- The part joins one stud of a contactor to the matching stud of a braking diode in a 24 V rover. Two such connections run side by side, one per pole.
- Datum: the contactor's stud.
- Diode stud: 75 mm away, with its seat at the same height. Both studs are M8 and upright.
- Neighbouring pole: its studs and its own connection lie 32 mm to the side, at another potential. A 2 mm insulating wall stands midway at each device.
- Stacking: further terminals lie on top of this part on both studs, so it must be flat.
- Current: up to 240 A in short bursts of braking, from four motors limited to 60 A each at most.
- Damp air and vibration.
- Two a year.

Two level studs need nothing more than a flat bar. It is cut by laser from 3 mm copper, 101 mm long and 24 mm wide, with 9 mm holes 75 mm apart and 8.5 mm of metal beyond each.

The width comes from the pole next door. At a pitch of 32 mm, two 24 mm bars leave 8 mm between them, and each stays 3 mm from the insulating walls. The narrowest section, beside a hole, is 15 x 3 = 45 mm², so 240 A means 5.3 A/mm², which is mild for short bursts: the copper there warms by less than 0.2 K a second.

Terminals are stacked on both ends, so the pads are tinned and left bare to keep a good contact in damp air. The rest is coated with epoxy powder. The corners have a 4 mm radius, where a sharp corner would thin the coating.

The model, in CadQuery:

```python
"""Diode link. The origin is midway between the studs, on the underside; the contactor's stud is at x = +37.5."""

import cadquery as cq

BAR_W, BAR_T, BAR_HOLE, BAR_END = 24, 3, 9, 13
PLUS_X = 70
CONTACTOR_AT = (PLUS_X, -430)
DIODE_AT = (-5, CONTACTOR_AT[1])

pitch = CONTACTOR_AT[0] - DIODE_AT[0]

result = (
    cq.Workplane("XY")
    .box(pitch + 2 * BAR_END, BAR_W, BAR_T, centered=(True, True, False))
    .edges("|Z")
    .fillet(4)
    .faces(">Z")
    .workplane(origin=(0, 0, BAR_T))
    .pushPoints([(s * pitch / 2, 0) for s in (-1, 1)])
    .hole(BAR_HOLE)
)
```
